- Seals and covers the seam of a rolling joint in a robot's forearm, 88 mm across, to IP54.
- Datum: the end face of the fixed link, positive toward the turning link.
- Fixed link: a machined, greased face at 0, from 79.6 to 88 mm diameter.
- Turning side: a steel seat of 84 mm diameter from 2.6 to 9.9 mm, and only 80 mm from 0.4 to 2.6. The seat is in two halves with 2 mm slits between them, through which water could pass. Each half also has a pocket for a screw head, which opens through the seat from 1.25 to 8.75 mm and is about 20 mm long round it.
- Behind the seat, at 10 mm, is a flat shoulder out to 88 mm.
- Motion ±170° at up to 225°/s.
- It must come off for service over the 88 mm link, and stand no more than 1 mm proud.
- One in each arm, 200 a year.

Water has two ways in: across the turning seam, and under the band through the slits and screw pockets of its seat. One compression moulding in NBR, which stands the grease, closes both.

The bore is moulded at 82.7 mm for the 84 mm seat. That 1.5% of stretch holds the band without glue, and it then stands about 0.6 mm proud. Over the 88 mm link its bore stretches by 6%, and the lip's flange, moulded at 79.5 mm, by 11%, which rubber bears easily.

At the front a thin lip grows from a 1 mm flange in the space where the seat is narrower. As moulded it reaches 0.4 mm past the fixed face, so it bends and wipes lightly. A skirt outside it, 1.2 mm thick and 0.6 mm clear of that face, keeps direct splashes off the lip.

On the back edge a bead 0.3 mm high presses on the shoulder at 10 mm. It closes the path to the slits and the pockets. Behind each pocket 1.15 mm of the seat is left, which carries the band's back edge. But the seat's front edge, which backs the flange, is missing there for about 20 mm, so the bead presses more lightly: the splash test must wet the band over both pockets.

The model, in build123d:

```python
"""Forearm band."""

import math
from functools import cache
from build123d import *

SKIN = {1: 108, 2: 108, 3: 108, 4: 104, 5: 88, 6: 82, 7: 82}  # diameter at each seam
BAND_T = 2
BAND_W = 10
BAND_STRETCH, WIPER_H, WIPER_PRESS = 0.015, 1.6, 0.4  # the band's lip: its room, and how far the other face bends it
WIPER_ROOT = 2.6
WIPER_IN = 1.6
SKIRT = (1.2, 0.6)
BEAD_H, BEAD_W, BEAD_FLANK = 0.3, 0.7, 0.2  # a band that sits on a split clamp alone seals against the shoulder behind it with a bead


def broken(points):
    """An outline of (radius, z), in which a third figure chamfers that corner."""
    out = []
    for k, (r, z, *size) in enumerate(points):
        for other in (points[k - 1], points[(k + 1) % len(points)]) if size else ():
            share = size[0] / math.dist(other[:2], (r, z))
            out.append((r + (other[0] - r) * share, z + (other[1] - z) * share))
        out += [] if size else [(r, z)]
    return out


def profile(points):
    """A half section, to revolve about Z."""
    return Face(Wire.make_polygon([(r, 0, z) for r, z in broken(points)]))


@cache
def band(diameter, width, beaded=False):
    """Is stretched into a step of the link that turns; a thin greased lip wipes the face of the other, behind a skirt.
    The lip runs 2.2 to 3 inside the cast skin, on the fixed link's machined face."""
    bore, outside = (diameter / 2 - BAND_T) * (1 - BAND_STRETCH), diameter / 2  # as moulded: stretched, it stands 0.6 proud
    skirt = [(outside, SKIRT[1]), (outside - SKIRT[0], SKIRT[1]), (outside - SKIRT[0], WIPER_H)]
    lip = [(bore - 0.7, WIPER_H, 0.3), (bore - 0.2, 0.3 - WIPER_PRESS), (bore - 1.05, -WIPER_PRESS), (bore - WIPER_IN, WIPER_H), (bore - WIPER_IN, WIPER_ROOT), (bore, WIPER_ROOT)]
    bead = [(bore + BEAD_FLANK, width + BEAD_H), (bore + BEAD_W - BEAD_FLANK, width + BEAD_H), (bore + BEAD_W, width)] if beaded else []
    with BuildPart() as rubber:
        revolve(profile([(bore, width), *bead, (outside, width), *skirt, *lip]), Axis.Z)
        fillet(rubber.edges().filter_by(GeomType.CIRCLE).group_by(SortBy.RADIUS)[-1], 0.5)
    return rubber.part


result = band(SKIN[5], BAND_W, beaded=True)
```
